This closes the rear of a 7 inch touch screen and fixes it to a steel neck. Origin: centre of the front housing, on the neck's face; x runs down the slope, z toward the viewer.

Neck:
- M4 screws come through from behind at −16/±39 and 32/±39.
- Cable window 26 × 48 with 6 mm corners, at 26/0.
- M5 bolt heads on 10 mm washers at −2/±24; M3 heads, 5.7 across and 1.7 high, at 46/±28.

Front housing:
- Inside 115 × 203, corners 5.5. Ribs on its short walls end at z 7.
- Lower wall: grooves 0.9 deep and 14 wide at y ±60, z 13.8 to 18.
- Upper wall: 2.9 mm tapping screws at y ±60, z 8.

Display parts reach back to z 13. Guests press the glass firmly, and a technician opens the housing now and then. 200 a year.

Catches, screw lugs, bosses and a cable collar all belong on one small plate. Powder printing in PA12 makes them together, and 200 a year would not repay a mould for them.

The plate is 114.6 × 202.4 mm, a loose fit in the housing. Its floor is 4 mm thick, and the rim rises to 7 mm to meet the ribs, so finger pressure reaches the neck through the plate and not through the catches.

Four bosses, 11 mm across and 10 mm high, take M4 brass inserts that bear on the steel. They end 3 mm below the display. Holes of 12 mm surround the neck's bolts, which then clamp metal only and do not loosen as nylon creeps. Shallow pockets clear the M3 heads.

A collar reaches 3 mm into the neck's window. It locates the plate and keeps cables off the steel edge. Below, two catches spring into the grooves; above, two lugs take the tapping screws.

The model, in CadQuery:

```python
"""Screen back."""

import cadquery as cq

FRAME_T = 2
SCREEN_W = 208
SCREEN_H = 120
SCREEN_R = 8
SCREEN_WALL = 2.5
SCREEN_SHIFT = 2
NECK_SCREW_Y = 24
BACK_T = 4
BACK_RIM = 7
BACK_SCREW_X, BACK_SCREW_Y, INSERT_D, INSERT_L = (-14, 34), 39, 5, 6
NECK_WINDOW = (28, 22, 44, 4)
LUG_Y, LUG_Z = 60, 8
EYE_SCREW = (48, 28)
SIDES = (1, -1)


def pair(x, y):
    return [(x, y), (x, -y)]


def block(xs, ys, zs):
    """A box between two values on each axis."""
    size = [span[1] - span[0] for span in (xs, ys, zs)]
    return cq.Workplane("XY", origin=(xs[0], ys[0], zs[0])).box(*size, centered=False)


def rounded(x, length, width, radius, zs):
    """A block centred on (x, 0) between two heights, with round upright edges."""
    return block((x - length / 2, x + length / 2), (-width / 2, width / 2), zs).edges("|Z").fillet(radius)


def holes(plane, origin, spots, d, depth=4):
    """Cutters for holes that reach depth to both sides of the plane."""
    return cq.Workplane(plane, origin=origin).pushPoints(spots).circle(d / 2).extrude(depth, both=True)


BACK_SCREWS = [(x - SCREEN_SHIFT, s * BACK_SCREW_Y) for x in BACK_SCREW_X for s in SIDES]

# Four brass inserts bear on the neck. Two catches below and two screw lugs above hold the front housing
edge, x = SCREEN_H / 2 - SCREEN_WALL - 0.2, NECK_WINDOW[0] - SCREEN_SHIFT
width, radius = SCREEN_W - 2 * SCREEN_WALL - 0.6, SCREEN_R - SCREEN_WALL
back = (
    rounded(0, 2 * edge, width, radius, (0, BACK_RIM))
    .cut(rounded(0, 2 * edge - 4, width - 4, radius - 2, (BACK_T, BACK_RIM + 3)))
    # a collar locates the back and keeps the cables off the steel
    .union(rounded(x, NECK_WINDOW[1] + 3.4, NECK_WINDOW[2] + 3.4, 5.7, (-FRAME_T - 1, 0)))
    .cut(rounded(x, *NECK_WINDOW[1:], (-4, 4)))
)

catch = [(edge - 1.5, BACK_T), (edge, BACK_T), (edge, 14), (edge + 0.8, 14), (edge + 0.8, 14.6), (edge - 0.3, 17.5), (edge - 1.5, 17.5)]
for s in SIDES:
    back = (
        back.cut(block((edge - 2, edge + 1), (s * LUG_Y - 8, s * LUG_Y + 8), (BACK_T, BACK_RIM + 1)))
        .union(cq.Workplane("XZ", origin=(0, s * LUG_Y, 0)).polyline(catch).close().extrude(6, both=True))
        .union(block((-edge - 0.2, 11 - edge), (s * LUG_Y - 5, s * LUG_Y + 5), (0, LUG_Z + 4)))
    )

back = (
    back.cut(holes("YZ", (-edge, 0, 0), [(s * LUG_Y, LUG_Z) for s in SIDES], 2.3, 12))
    # round the neck's bolts, which clamp metal only
    .cut(holes("XY", (0, 0, 0), pair(-SCREEN_SHIFT, NECK_SCREW_Y), 12))
    .union(cq.Workplane("XY").pushPoints(BACK_SCREWS).circle(INSERT_D + 0.5).extrude(INSERT_L + 4))
    .cut(cq.Workplane("XY").pushPoints(BACK_SCREWS).circle(INSERT_D / 2).extrude(INSERT_L + 2))
    # pockets over the M3 heads on the neck
    .cut(holes("XY", (0, 0, 0), pair(EYE_SCREW[0] - SCREEN_SHIFT, EYE_SCREW[1]), 7, 2.2))
)

result = back
```
